The mower's battery has 18 round cells, 18.4 mm across and 65 long, lying side by side in six columns of three. Two of these holders, one at each end of the cells, keep them apart and in place.

Welded straps fix the cells on a square pitch of 19.8 mm, and the straps must lie flat on the cells' ends. The pack's case leaves 122 mm across the six columns. Across the three rows there are 62.1 mm, between the case's base and a protection board that is glued to the holders' upper edges.

The pack shakes with the mower and gets warm. If one cell fails, the holder must not feed a fire. Cells are pushed in by hand and glued. Quantity: 40,000 a year.

A fire must not find fuel here, so the material is PC-ABS in a V0 grade. Many such grades earn V0 only from 1.5 mm of wall, and the walls here go down to 1.1, so the grade must be one that is rated V0 at 1 mm or less. Moulding forms all the bores at once.

The plate is 121.5 x 62 mm and fits the case and board with little play. It is 12 deep: enough to hold each cell straight, while two holders still leave 41 mm of every cell open between them.

The bores go right through, so the straps reach the cells' ends. At a positive end only the button comes up to the strap. The can's rim, which is the negative pole, lies 1.2 mm below it, and an open bore alone puts nothing between them: a strap pressed in that far shorts the cell. So an insulating ring of fibre paper, 18 mm across and 0.2 thick with a 7.5 mm hole for the button, is stuck on every positive end before the straps are welded. That takes nine rings to a holder, 360,000 a year. The bores are 18.45 mm at the outer face, close on the 18.4 can, and open to 18.7 at the inner face, which guides the cell in and releases the mould's core.

Between neighbouring bores only 1.1 to 1.35 mm of wall remains, but the diagonal gaps would be thick lumps that sink as they cool. Ten holes of 6.4 mm there, and fourteen of 3.4 along the edges, even the walls out. Corners of 11 mm radius follow the corner cells.

CAD program (build123d, mm):

```python
"""Cell holder."""

import math
from build123d import *

SIDES = (1, -1)
Z = Vector(0, 0, 1)
CELL_PITCH = 19.8
HOLDER = (121.5, 62, 12)


def peg(at, way, d, length, draft=0.0):
    """A boss or a hole: d across where it starts, and widening by the draft."""
    plane = Plane(at, z_dir=way)
    return Solid.make_cone(d / 2, d / 2 + length * math.tan(math.radians(draft)), length, plane) if draft else Solid.make_cylinder(d / 2, length, plane)


CELLS = [((i - 2.5) * CELL_PITCH, (j - 1) * CELL_PITCH) for i in range(6) for j in range(3)]

with BuildPart() as holder:
    with BuildSketch():
        RectangleRounded(*HOLDER[:2], 11)
    extrude(amount=HOLDER[2], taper=0.55)
    between = [((i - 2) * CELL_PITCH, k * CELL_PITCH / 2) for i in range(5) for k in SIDES]
    edge = [((i - 2) * CELL_PITCH, k * (CELL_PITCH + 7.7)) for i in range(5) for k in SIDES] + [(s * (2.5 * CELL_PITCH + 7.7), k * CELL_PITCH / 2) for s in SIDES for k in SIDES]
    # the cells' bores are open: an insulating ring is stuck on each positive end before the straps are welded
    add([peg((x, y, 0), Z, d, HOLDER[2], 0.55) for spots, d in ((CELLS, 18.45), (between, 6.4), (edge, 3.4)) for x, y in spots], mode=Mode.SUBTRACT)

result = holder.part
```
